The front caster of a floor robot has one roller between two cheeks of a swivelling plastic fork. We need the axle that carries the roller. Sizes along it are from the roller's middle.

- Roller: 23.6 mm wide, 25 mm across, with a bore of 3.2 mm at its middle that widens toward the ends. It turns on the axle.
- Cheeks: from 12.3 to 14.5 mm on each side, with 2.96 mm bores. The axle goes in from one side and must neither turn nor creep out.
- The swivel axis passes 8 mm ahead; everything must stay within 22 mm of it.
- Load: 7 N rolling. Set down nose first, the full robot puts 37 N on the roller.
- Wet floors, dust and hair.
- 50,000 a year.

The roller's bore is narrowest in the middle, so the worst load acts there. Between cheek centres 26.8 mm apart, 37 N bends the pin with 37 × 26.8 / 4 = 248 N·mm. A 3 mm shank then sees 248 / 2.65 = 94 MPa, well within drawn low-carbon steel.

A pin with one small head is a natural cold-heading job in C10C: one blow and no chips. Zinc plating protects it from the mop's water.

The head, 4.2 mm across and 0.9 high, stops on the outside of one cheek. A rolled knurl under it bites into that cheek and keeps the pin from turning and creeping. The other end passes through the far cheek by about 1 mm and is tapered to find the bore. At 30.8 mm overall, the pin's ends stay about 18 mm from the swivel axis.

CAD program (build123d, mm):

```python
"""Caster pin. Knurled under its head, where the fork's cheek holds it."""

from build123d import *

CASTER_PIN_D = 3
CASTER_PIN_HEAD = (4.2, 0.9)
CASTER_CHEEK_Y = 14.5


def polygon(*corners):
    """Corners are (u, v), or (u, v, radius) where they are rounded."""
    with BuildSketch() as outline:
        Polygon(*[corner[:2] for corner in corners], align=None)
        for u, v, radius in (corner for corner in corners if len(corner) == 3):
            fillet(outline.vertices().sort_by_distance((u, v, 0))[0], radius)
    return outline.sketch


def turned(*corners):
    """A solid of revolution about z from its half section."""
    return revolve(Plane.XZ * polygon(*corners), Axis.Z, mode=Mode.PRIVATE)


def caster_pin_profile():
    radius, (head, height), end = CASTER_PIN_D / 2, CASTER_PIN_HEAD, CASTER_CHEEK_Y
    return [(0, -end - height), (radius - 0.3, -end - height), (radius, 0.5 - end - height), (radius, end), (head / 2, end), (head / 2, end + height - 0.2), (head / 2 - 0.2, end + height), (0, end + height)]


with BuildPart() as pin:
    add(turned(*caster_pin_profile()))

result = pin.part
```
